- Raises two survey prisms above a rover's lid, so that an outside station can follow them.
- Datum: top of the lid, 3 thick.
- Below: one M5 screw comes up through the lid, and a corner bracket with a 20 leg stands against one side, with an M4 screw 13 above the lid.
- Above: a block 22 square with a central M5 screw. It may be turned to any angle. The prisms' centres are 22 above the block's foot, and they are 42 across.
- A stop button nearby stands 28 above the lid. The prisms should look over it with at least 25 to spare.
- Load: about 0.2 kg, and knocks while the rover is carried.
- Two pieces a year.

A length of 20 x 20 mm aluminium profile does this with two saw cuts and two threads. Its slot takes the corner bracket's M4 nut at any height, so no cross hole is needed, and its 4.2 mm core is ready to be tapped M5 at both ends, 15 mm deep.

At 63 mm long it puts the prisms' centres 85 mm above the lid and their lower edges at 64 mm. That is 36 mm over the stop button. A longer post would only give a knock more leverage on the lid.

The square section sits on the lid with its full 20 mm width, and the bracket keeps it from turning on its single screw. The round thread at the top leaves the prism block free to be set to its angle before it is tightened.

The part in FreeCAD (millimetres):

```python
"""Prism post. z is up, and the origin is at the middle of its length: the top of the lid is at z = -31.5."""

import FreeCAD as App
import Part
from FreeCAD import Vector

LEAD = 0.5  # bevel on the profile's four long corners
RAIL = 20
SLOT_W = 6
SLOT_LIP = 2
SLOT_ROOM = 12
SLOT_CORE = 8
CORE_D = 4.2
RAIL_TAP = 15
POST_L = 63
UP = Vector(0, 0, 1)
DOWN = Vector(0, 0, -1)


def profile_outline():
    a, w, lip, room, core = RAIL / 2, SLOT_W / 2, RAIL / 2 - SLOT_LIP, SLOT_ROOM / 2, SLOT_CORE / 2
    half = [(a - LEAD, a), (w, a), (w, lip), (room, lip), (room, room + 1), (core - 1, core)]
    side = half + [(-x, y) for x, y in half[::-1]]
    return side + [(-y, x) for x, y in side] + [(-x, -y) for x, y in side] + [(y, -x) for x, y in side]


length = POST_L

points = [Vector(x, y, -length / 2) for x, y in profile_outline()]
profile = Part.Face(Part.makePolygon(points + points[:1])).extrude(Vector(0, 0, length))
profile = profile.cut(Part.makeCylinder(CORE_D / 2, length, Vector(0, 0, -length / 2), UP))
profile = profile.cut(Part.makeCylinder(5 / 2, RAIL_TAP, Vector(0, 0, length / 2), DOWN))
profile = profile.cut(Part.makeCylinder(5 / 2, RAIL_TAP, Vector(0, 0, -length / 2), UP))

result = profile
Part.show(result)
```
